Two motors stick out of a robot's elbow casting and need a cover that fitters can remove. Datum: the elbow axis where it meets the casting's flat deck; x along the forearm, y to the left as you look along x with the cover below the deck, depth away from the deck.

- Deck: rounded at the rear to 108 mm radius, sides at about y = −114 and 120. M6 threads at (−80, 24), (−20, −83), (70, −88), (87, 90).
- End wall of the elbow: at x = 101, square to the deck, about 160 mm deep.
- Motor A: 90 mm square, turned 54° from x toward y, its flange corners rounded to 112 mm across, at (39, 53), 150 mm deep.
- Motor B: 60 mm square, from the end wall back to x = −11, at y = −35, 84 mm deep.
- Seals: 1 mm rubber on the deck, squeezed to 0.8; 4 mm foam on the end wall.
- Moves with the arm; carries only itself. Coolant and dust, IP65.
- 800 a year.

Motor A asks for 150 mm of depth plus room for its cables, so the cover becomes a bowl about 170 mm deep. It rides on the arm, which speaks for aluminium. A sand casting with 4.5 mm walls gives the rounded shape, and its walls lean by 1.5° or more from the deck all round, so that it can draw in one direction.

It has to seal on two faces at right angles, but screws can press only one. Four M6 pull it onto the deck. At the end wall I leave 2.7 mm, which squeezes the 4 mm foam by a third and forgives the play in the screw holes.

Screws with their heads on the outer surface would be some 160 mm long. Their heads sit instead in deep counterbores, 68 mm from the deck, so 80 mm screws do. Each pillar is tied to the wall by a web, which steadies it in the mould and under load.

Plain webs would have upright faces some 120 mm deep, which tear the sand as the pattern draws. Mine lean by 1.5° a side, so they grow from 4.5 mm at the deck to about 11 mm at the floor. At the very rear the wall ends in a flat patch, 26 mm wide and 70 mm deep, which would stand upright too. I tip it in by 1.5°, inside and out; that is 1.8 mm at its foot.

The edge at the end wall has to stay upright for the foam. It is milled, and the pattern carries stock there that leans: 2 mm at the floor, 6 mm at the deck.

The part in FreeCAD (millimetres):

```python
"""Elbow cover. The deck lies at z = 35 and depth runs toward -z. The screws' places are on a plane that faces down, so their y is reversed."""

import math
import FreeCAD as App
import Part
from FreeCAD import Vector

DRAFT = 1.5
STOCK = 3  # on cast faces that are machined
COVER_WALL = 4.5
GASKET_GAP = 0.8
FOAM_GAP = 2.7
CLEARANCE = 6.6  # M6
COUNTERBORE = 11
J4_FLANGE_T = 14
J4_SEAT = 150
J3_MOTOR_Z = 35
J4_MOTOR_X = 101
ELBOW_R = 108
NOSE_R = 94
NOSE_SEAM = J4_SEAT + J4_FLANGE_T
# x, y0, y1, z0, z1, above, below, mid
ELBOW_ROWS = [
    (-ELBOW_R, -110, 110, -134, 112, 3, 4.3, 42),
    (10, -111, 114, -134, 112, 3, 4.3, 42),
    (55, -114, 120, -136, 110, 3, 4.3, 42),
    (100, -110, 116, -124, 106, 2.8, 3.5, 42),
    (140, -102, 103, -104, 99, 2.35, 2.5, 20),
    (NOSE_SEAM + STOCK, -NOSE_R, NOSE_R, -NOSE_R, NOSE_R, 2, 2, 0),
]


def spline(points, start, end):
    """A cubic edge through points at even parameters, with the given end derivatives."""
    last = len(points) - 1
    poles = [points[0], points[0] + start * (1 / 3), *points[1:-1], points[-1] - end * (1 / 3), points[-1]]
    for _ in range(40):  # the poles settle where the curve meets every point
        for i in range(1, last):
            a = 1 / 4 if i == 1 else 1 / 6
            c = 1 / 4 if i == last - 1 else 1 / 6
            poles[i + 1] = (points[i] - poles[i] * a - poles[i + 2] * c) * (1 / (1 - a - c))
    curve = Part.BSplineCurve()
    curve.buildFromPolesMultsKnots(poles, [4] + [1] * (last - 1) + [4], [float(k) for k in range(last + 1)], False, 3)
    return curve.toShape()


def section(x, y0, y1, z0, z1, above, below, mid, slope):
    """A full, rounded outline across X. Both halves lean in from mid by slope, the draft."""
    y, half, edges = (y0 + y1) / 2, (y1 - y0) / 2, []
    for high, power in ((z1 - mid, above), (z0 - mid, below)):
        lean = min(slope * abs(high), 0.6 * half)
        fine = []
        for k in range(401):
            t = k * math.pi / 400
            rise = abs(math.sin(t)) ** (2 / power) if 0 < k < 400 else 0
            out = math.copysign(abs(math.cos(t)) ** (2 / power), math.cos(t))
            fine.append((y + (half - lean * rise) * out, mid + high * rise))
        run = [0]
        for a, b in zip(fine, fine[1:]):
            run.append(run[-1] + math.dist(a, b))
        points = []
        for k in range(13):
            s = run[-1] * k / 12
            i = max(j for j in range(400) if run[j] <= s)
            f = (s - run[i]) / (run[i + 1] - run[i])
            points.append(Vector(x, *(a + (b - a) * f for a, b in zip(fine[i], fine[i + 1]))))
        ways = [Vector(0, -lean, way * high).normalize() * (run[-1] / 12) for way in (1, -1)]
        edges.append(spline(points, *ways))
    return Part.Wire(edges)


def hub_end(row, radius):
    """Rows that close an end as if its section were turned about z."""
    x, y0, y1, z0, z1, above, below, mid = row
    y, rows = (y0 + y1) / 2, []
    for f in (0.12, 0.2, 0.3, 0.4, 0.5, 0.6, 0.7, 0.8, 0.87, 0.93, 0.97, 0.99, 1):
        out = math.sqrt(1 - f * f)
        high = [(1 - out ** n) ** (1 / n) for n in (above, below)]
        full = [2 + (n - 2) * (0.3 * f ** 2 + 0.3 * f ** 4 + 0.4 * f ** 12) for n in (above, below)]
        rows.append((x + radius * (1 - out), y + (y0 - y) * f, y + (y1 - y) * f, mid + (z0 - mid) * high[1], mid + (z1 - mid) * high[0], *full, mid))
    return rows


def even(rows, count):
    """Rows at even steps, on curves that pass through the given ones and never overshoot them."""
    steps = [math.hypot(b[0] - a[0], max(abs(v - u) for u, v in zip(a[1:5], b[1:5]))) for a, b in zip(rows, rows[1:])]
    rates = [[(v - u) / h for u, v in zip(a, b)] for a, b, h in zip(rows, rows[1:], steps)]
    slopes = [rates[0]]
    for a, b in zip(rates, rates[1:]):
        slopes.append([2 * p * q / (p + q) if p * q > 0 else 0 for p, q in zip(a, b)])
    slopes.append(rates[-1])
    out = []
    for i in range(count):
        s, k = i * sum(steps) / (count - 1), 0
        while k < len(steps) - 1 and s > steps[k]:
            s, k = s - steps[k], k + 1
        t, h = s / steps[k], steps[k]
        out.append([(1 + 2 * t) * (1 - t) ** 2 * a + t * (1 - t) ** 2 * h * p + t * t * (3 - 2 * t) * b + t * t * (t - 1) * h * q
                    for a, b, p, q in zip(rows[k], rows[k + 1], slopes[k], slopes[k + 1])])
    return out


def sculpted(rows, wall, start, count):
    """A smooth solid along X through rows. start: the radius of a hub that closes that end. With wall: the room inside."""
    rows = [(x, y0 + wall, y1 - wall, z0 + wall, z1 - wall, *rest) for x, y0, y1, z0, z1, *rest in rows]
    rows = hub_end((rows[0][0] + wall, *rows[0][1:]), start - wall) + rows[1:]
    rows = even(rows, count)
    wires = []
    for k, r in enumerate(rows):
        a, b = rows[max(k - 1, 0)], rows[min(k + 1, count - 1)]
        steep = min(math.hypot(1, max(abs(b[1] - a[1]), abs(b[2] - a[2])) / (b[0] - a[0])), 4)
        tip = DRAFT * max(r[0] / rows[0][0], 0)  # the flat rear end leans in below mid; this fades out toward x = 0
        wire = section(*r, math.tan(math.radians(DRAFT)) * steep)
        wires.append(wire.rotated(Vector(r[0], 0, r[-1]), Vector(0, -1, 0), tip))
    return Part.makeLoft(wires, True, False, False, 8)


def webbed(radius, length):
    """A pillar for a deep cover's screw, tied to the wall by a drafted web that points along x."""
    start = -2 * STOCK
    low, high = (COVER_WALL / 2 + z * math.tan(math.radians(DRAFT)) for z in (start, length))  # half the web's thickness at each end
    outline = Part.makePolygon([
        Vector(0, -low, start),
        Vector(0, low, start),
        Vector(0, high, length),
        Vector(0, -high, length),
        Vector(0, -low, start),
    ])
    web = Part.Face(outline).extrude(Vector(40, 0, 0))
    pillar = Part.makeCone(radius, radius + (length - start) * 0.025, length - start, Vector(0, 0, start))
    return pillar.fuse(web).removeSplitter()


ELBOW_DECK = App.Placement(Vector(0, 0, J3_MOTOR_Z), App.Rotation(Vector(1, 0, 0), 180))
ELBOW_COVER_SCREWS = [(-80, -24, 197), (-20, 83, 104), (70, 88, 90), (87, -90, -90)]  # x, y and the web's turn
GRIP = 68
SUNK = 88

pillar = webbed(7.5, 170)
clear = Part.makeCylinder(CLEARANCE / 2, GRIP)
sunk = Part.makeCylinder(COUNTERBORE / 2, SUNK, Vector(0, 0, GRIP))
pillars, holes = [], []
for x, y, turn in ELBOW_COVER_SCREWS:
    place = ELBOW_DECK * App.Placement(Vector(x, y, 0), App.Rotation(Vector(0, 0, 1), turn))
    pillars.append(pillar.transformed(place.toMatrix()))
    holes += [sunk.transformed(place.toMatrix()), clear.transformed(place.toMatrix())]

room = sculpted(ELBOW_ROWS, COVER_WALL, ELBOW_R, 28)
for tool in pillars:
    room = room.cut(tool)

block = Part.makeBox(J4_MOTOR_X - FOAM_GAP + 200, 2000, J3_MOTOR_Z - GASKET_GAP + 200, Vector(-200, -1000, -200))
cover = sculpted(ELBOW_ROWS, 0, ELBOW_R, 28).common(block)
cover = cover.cut(room)
for tool in holes:
    cover = cover.cut(tool)

result = cover
Part.show(result)
```
